An upright arm carries the roll motor of a handheld camera stabiliser above its electronics box, 200 a year. Taking the roll axis on the arm's rear face as datum (x forward, z up), the motor is 27.6 mm across with its mounting face at x = 3 and M3 threads in pairs 16 and 19 mm apart, and its seat may run 36 K above 35 °C air; a turning hub starts at x = 16, with a groove 3.1 mm deep between radii 13 and 18.1 mm, spanning 106° about +y, that must stop it at ±45°. The box has a socket 32.4 mm wide at z = −46.9, x = 12.7 to 24.5, with screws at x = 19, y = ±11.9; ten thin leads run down to it behind a 12 mm wide cover screwed at y = −9, z = −26, seven of them leaving toward +y at z = −26 in a slack loop, and a 10 N push acts 63 mm ahead of the datum.

Heat settles the material: about 71 °C at the motor's seat is too near PETG's softening point, so the arm is ABS. It is printed on its rear face, with the layers along the upright.

The upright is 32 mm wide and 13.8 mm thick, and cranks forward at 45° to reach the socket. That slope also prints without support. The round head stands 1.2 mm proud, up to a 1 mm seam at the hub.

A 28 mm pocket centres the motor's base, then opens to 29 mm to clear the turning bell. The 3 mm seat lets M3 × 6 screws enter the motor by 3 mm.

A peg 16° wide runs in the hub's groove. The groove spans 106°, so (106 − 16)/2 leaves ±45°.

The duct is open in front, so leads are laid in, not threaded. A side groove leads to an ear where the loop is tied.

The model, in CadQuery:

```python
"""Arm. Origin: the roll axis, on the rear face."""

from math import cos, radians, sin, tan
import cadquery as cq

WALL = 2.0
PUSH = 0.2  # a side, between prints that push together
M3_CLEAR = 3.4
M3_INSERT = 4.0
M2_INSERT = 3.0
INSERT_L = 4.0
TIE_HEAD = (3.4, 3.6, 4.0)
TIE_BAR = 3.4
TIE_SLOT = (1.4, 3.2)
MOTOR_L = 23.5
BASE_HOLES = [(r * cos(radians(a)), r * sin(radians(a))) for r, a in ((8, 45), (9.5, 135), (8, 225), (9.5, 315))]
SEAT_T, SEAT_D, RUN_D, SHAFT_HOLE = 3.0, 28.0, 29.0, 7.0
PEG_ANGLE, PEG_R, PEG_H, PEG_PLAY = 16, 17.6, 3.6, 0.5  # the arm's peg, in a groove of the hub
AXIS_Z = 181.5
ARM_X, ARM_W, ARM_T, ARM_EDGE = -31.5, 32.0, 13.8, 1.3
HEAD_RISE, SHOULDER, SHOULDER_R = 1.2, 40, 3.0
KNEE_Z, THROAT_Z, CRANK = 147.5, 149.8, 10.5
FOOT_X = -12.5
FOOT_Z = 134.6
FOOT_SCREW_Y = 11.9
HEEL_X, TOE_X = ARM_X + KNEE_Z - FOOT_Z, ARM_X + ARM_T + CRANK
DUCT_W, DUCT_KNEE_Z, DUCT_MOUTH = 9.6, 147.9, 6.0
COVER_W, COVER_TOP, COVER_EAR, COVER_SCREW, SHIELD_GAP = 12.0, -21.0, 7.4, (-9.0, -26.0), 3.2
EAR_X, EAR_L, LOOP_Z = -22.0, 6.0, 155.5  # the ear that the roll loop is tied to
EAR_TIE_Y = (ARM_W + TIE_HEAD[2]) / 2 + PUSH
HUB_L = 14.5


def about(middle, size):
    return middle - size / 2, middle + size / 2


def polar(radius, angle):
    return radius * cos(radians(angle)), radius * sin(radians(angle))


def cover_outline(play):
    """The cover from the side: down the upright and the crank, with a shield that keeps the leads off the bell."""
    top, throat, foot, toe = COVER_TOP + play, THROAT_Z - AXIS_Z, FOOT_Z - AXIS_Z + PUSH - play, TOE_X - ARM_X
    inner, under = ARM_T - WALL, throat - WALL * tan(radians(22.5)) - play
    return [(ARM_T, top), (ARM_T, throat), (toe, throat - CRANK), (toe, foot), (toe - WALL - play, foot),
            (toe - WALL - play, under - CRANK + play), (inner, under), (inner, top - WALL - 2 * play),
            (SEAT_T + SHIELD_GAP - play, top - WALL - 2 * play), (SEAT_T + SHIELD_GAP - play, top)]


def cover_body(play):
    """The cover, or with play its rebate in the arm."""
    y, z = COVER_SCREW
    height = COVER_EAR + 2 * play
    screw_ear = (
        cq.Workplane("YZ", origin=(ARM_T - WALL, 0, 0))
        .center(y / 2, z)
        .slot2D(-y + height, height)
        .extrude(WALL)
    )
    return cq.Workplane("XZ").polyline(cover_outline(play)).close().extrude(COVER_W / 2 + play, both=True).union(screw_ear)


knee, throat, foot, bend = (z - AXIS_Z for z in (KNEE_Z, THROAT_Z, FOOT_Z, DUCT_KNEE_Z))
heel, toe, middle, ear = (x - ARM_X for x in (HEEL_X, TOE_X, FOOT_X, EAR_X))
rebate, edge = cover_body(PUSH), ARM_W / 2

# Upright with its shoulders, round head and rounded rear edges
shoulder_y, shoulder_z = polar(edge, SHOULDER)
corner_z = edge * tan(radians(SHOULDER / 2))
arm = (
    cq.Workplane("YZ")
    .moveTo(shoulder_y, shoulder_z)
    .lineTo(edge, corner_z)
    .lineTo(edge, foot)
    .lineTo(-edge, foot)
    .lineTo(-edge, corner_z)
    .lineTo(-shoulder_y, shoulder_z)
    .threePointArc((0, edge), (shoulder_y, shoulder_z))
    .close()
    .extrude(toe)
)
arm = arm.edges("|X").filter(lambda e: abs(e.Center().z - corner_z) < 0.01).fillet(SHOULDER_R)
arm = arm.faces("<X").edges("not <Z").chamfer(ARM_EDGE)
arm = arm.edges(
    cq.selectors.BoxSelector((ARM_EDGE - 0.01, -ARM_W, foot - 1), (ARM_EDGE + 0.01, ARM_W, ARM_W))
).fillet(2 * ARM_EDGE)

# Crank
side = [(0, ARM_W), (0, knee), (heel, foot), (toe, foot), (toe, throat - CRANK), (ARM_T, throat), (ARM_T, ARM_W)]
arm = arm.intersect(cq.Workplane("XZ").polyline(side).close().extrude(ARM_W, both=True))

# The head stands proud of the upright, up to the seam at the hub
arm = arm.union(cq.Workplane("YZ", origin=(ARM_T, 0, 0)).circle(edge).extrude(HEAD_RISE))

# Peg on the head's +y side, which stops the hub both ways
tip, root = ARM_T + HEAD_RISE + PEG_H, SEAT_D / 2
peg = [(ARM_T - PEG_R + root, root), (ARM_T, PEG_R), (tip - PEG_PLAY, PEG_R), (tip, PEG_R - PEG_PLAY), (tip, root)]
arm = arm.union(
    cq.Workplane("XY")
    .polyline(peg)
    .close()
    .revolve(PEG_ANGLE, (0, 0, 0), (1, 0, 0))
    .rotate((0, 0, 0), (1, 0, 0), -PEG_ANGLE / 2)
)

# Pocket: it centres the motor's base and clears its bell
arm = (
    arm.cut(cq.Workplane("YZ", origin=(SEAT_T, 0, 0)).circle(SEAT_D / 2).extrude(HUB_L))
    .cut(cq.Workplane("YZ", origin=(SEAT_T + 2, 0, 0)).circle(RUN_D / 2).extrude(MOTOR_L))
    .cut(cq.Workplane("YZ").circle(SHAFT_HOLE / 2).extrude(SEAT_T))
    .cut(cq.Workplane("YZ").pushPoints(BASE_HOLES).circle(M3_CLEAR / 2).extrude(SEAT_T))
)
arm = arm.faces("<X").edges(cq.selectors.NearestToPointSelector((0, 0, 0))).chamfer(0.5)

# Duct down to the foot: the leads are laid in from the front, under the cover
low = middle - DUCT_MOUTH / 2
duct = [(SEAT_T, 0), (SEAT_T, bend), (low, bend + SEAT_T - low), (low, foot), (toe, foot), (toe, 0)]
arm = arm.cut(cq.Workplane("XZ").polyline(duct).close().extrude(DUCT_W / 2, both=True))
arm = arm.cut(rebate)
arm = arm.cut(
    cq.Workplane("YZ", origin=(ARM_T - WALL, 0, 0))
    .pushPoints([COVER_SCREW])
    .circle(M2_INSERT / 2)
    .extrude(-(INSERT_L + 1))
)

# Groove and ear for the roll loop
loop = LOOP_Z - AXIS_Z
under, over = about(loop, TIE_BAR + 1)
groove = [(0, over), (edge, over), (edge, under), (DUCT_W / 2 + 3, under), (DUCT_W / 2, under - 2), (0, under - 2)]
arm = arm.cut(cq.Workplane("YZ", origin=(ear, 0, 0)).polyline(groove).close().extrude(ARM_T - ear))
bracket = [(ear, edge - 1), (ear, edge + EAR_L), (ear - 3, edge + EAR_L), (ear - 3 - EAR_L, edge - 1)]
arm = arm.union(cq.Workplane("XY", origin=(0, 0, loop)).polyline(bracket).close().extrude(TIE_BAR / 2, both=True))
arm = arm.cut(
    cq.Workplane("XY")
    .box(TIE_SLOT[0], TIE_SLOT[1], TIE_BAR)
    .translate((ear - WALL - TIE_SLOT[0] / 2, EAR_TIE_Y, loop))
)

# Seats of the foot's inserts
arm = arm.cut(
    cq.Workplane("XY", origin=(0, 0, foot))
    .pushPoints([(middle, -FOOT_SCREW_Y), (middle, FOOT_SCREW_Y)])
    .circle(M3_INSERT / 2)
    .extrude(INSERT_L + 1)
)

result = arm
```
